On the outside of a powered leg joint, an encoder and its lead lie open above the motor. They need a cover that lets warm air out.

Datum: joint axis; x down the leg, z outward, in mm.

- Leg shell: flat face at z 90, ending at x 238, 46 wide there.
- Opening for the lead: x 53 to 99, 38 wide.
- A ring round the axis: radius 22 to 52.5, top at z 97, dished to 94.5 inside radius 29.
- Encoder: 25 across, up to z 102.5, its plug reaching x 15.
- Fixing: 2.9 × 9.5 tapping screws from inside the 2.5 mm shell, at x 112 and 215; none may show.
- It may stand no higher than z 108, as the leg swings past the frame.
- Knocks and disinfectant; 240 a year.

The cover must step over a dished ring, hide its screws and breathe. Laser-sintered PA12 does all that in one piece, and 240 a year do not repay a mould. It is sanded and painted.

The outline is a keyhole: a head of 26 mm radius over the encoder, tapering to 34 mm wide at x 238. It spans the lead's opening and stays on the shell's flat. The top lies at z 107, 1 mm under the limit, with a 3 mm wall, so the encoder has 1.5 mm clearance. A 3.5 mm radius softens the edge.

Knocks set the height and the wall. A 2 mm top at z 105 leaves only 0.5 mm over the encoder; drilled, and 48 mm across inside, it bends by all of that at 1700 MPa under roughly 15 to 35 N, a push of the thumb. At 3 mm the top is 3.4 times as stiff and has three times as far to go, so it takes about ten times the force to reach the encoder, roughly 150 to 350 N.

The underside is cut to the ring's profile with 0.2 mm to spare in height, so the cover seats on the shell and not on the ring. Two 7 mm bosses have 2.3 mm holes, 9 deep, for the 7 mm of screw that passes the shell.

Holes of 1.8 mm at 4.4 pitch sit over the encoder, to let its warm air out, and are too small for a finger.

The part in build123d (millimetres):

```python
"""Keyhole cover."""

import math
from build123d import *

SHELL_END = 238
SHELL_TOP = 90
TRIM_R = 52.5
TRIM_TOP = 97
TRIM_DISH = 94.5
KEYHOLE_R, KEYHOLE_TIP, KEYHOLE_TOP, KEYHOLE_WALL = 26, 17, 107, 3  # 1.5 over the encoder, for the top to bend under a knock
KEYHOLE_SCREWS = (112, 215)
VENT_D, VENT_PITCH, VENT_ROWS, VENT_RINGS = 1.8, 4.4, 11, 4
UP, DOWN = (0, 0, 1), (0, 0, -1)
STANDING = (Align.CENTER, Align.CENTER, Align.MIN)


def polar(radius, angles):
    """Points on a circle: at the given angles, or so many evenly spaced."""
    angles = [360 * k / angles for k in range(angles)] if isinstance(angles, int) else angles
    return [(radius * math.cos(math.radians(a)), radius * math.sin(math.radians(a))) for a in angles]


def level(points, z):
    return [(x, y, z) for x, y in points]


def outline(points, plane=Plane.XY):
    """A closed outline through (u, v) or (u, v, corner radius)."""
    with BuildSketch(plane) as sketch:
        with BuildLine():
            Polyline(*[p[:2] for p in points], close=True)
        make_face()
        for u, v, radius in (p for p in points if len(p) == 3):
            fillet(sketch.vertices().sort_by_distance((u, v, 0))[0], radius)
    return sketch.sketch


def turned(points):
    """The half section of a round piece through (radius, z) or (radius, z, chamfer)."""
    corners = []
    for before, here, after in zip([points[-1], *points], points, [*points[1:], points[0]]):
        at = Vector(here[:2])
        corners += [at + (Vector(p[:2]) - at).normalized() * here[2] for p in (before, after)] if len(here) == 3 else [at]
    return outline([(c.X, c.Y) for c in corners], Plane.XZ)


def drill(d, depth, way, points, sink=0):
    """Holes from the points along a direction, with a 90 degree countersink of that diameter."""
    with Locations(*[Plane(origin=p, z_dir=way) for p in points]):
        Cylinder(d / 2, depth, align=STANDING, mode=Mode.SUBTRACT)
        if sink:
            Cone(sink / 2, d / 2, (sink - d) / 2, align=STANDING, mode=Mode.SUBTRACT)


def boss(d, height, way, points):
    with Locations(*[Plane(origin=p, z_dir=way) for p in points]):
        Cylinder(d / 2, height, align=STANDING)


def keyhole_outline(wall):
    head, tip, end = KEYHOLE_R - wall, KEYHOLE_TIP - wall, SHELL_END - wall
    x, y = polar(head, [math.degrees(math.acos((head - tip) / end))])[0]
    with BuildSketch(Plane.XY.offset(SHELL_TOP)) as sketch:
        with BuildLine():
            ThreePointArc((x, y), (-head, 0), (x, -y))
            Polyline((x, -y), (end, -tip), (end, tip), (x, y))
        make_face()
        fillet(sketch.vertices().group_by(Axis.X)[-1], 4.5 - wall)
    return sketch.sketch


vents = [(row * VENT_PITCH, k * VENT_PITCH) for row in range(VENT_ROWS) for k in range(-VENT_RINGS, VENT_RINGS + 1)]
vents += [p for n in range(1, VENT_RINGS + 1) for p in polar(n * VENT_PITCH, [90 + 60 * k / n for k in range(1, 3 * n)])]
with BuildPart() as cover:
    extrude(keyhole_outline(0), amount=KEYHOLE_TOP - SHELL_TOP, dir=UP)
    fillet(cover.edges().group_by(Axis.Z)[-1], 3.5)
    extrude(keyhole_outline(KEYHOLE_WALL), amount=KEYHOLE_TOP - SHELL_TOP - KEYHOLE_WALL, dir=UP, mode=Mode.SUBTRACT)
    revolve(turned([(0, SHELL_TOP), (TRIM_R + 0.3, SHELL_TOP), (TRIM_R + 0.3, TRIM_TOP + 0.2, 1), (42, TRIM_TOP + 0.2), (29, TRIM_DISH + 0.2), (0, TRIM_DISH + 0.2)]), Axis.Z, mode=Mode.SUBTRACT)
    boss(7, KEYHOLE_TOP - SHELL_TOP - 1, UP, [(x, 0, SHELL_TOP) for x in KEYHOLE_SCREWS])
    drill(2.3, 9, UP, [(x, 0, SHELL_TOP) for x in KEYHOLE_SCREWS])
    drill(VENT_D, KEYHOLE_WALL, DOWN, level(vents, KEYHOLE_TOP))

result = cover.part
```
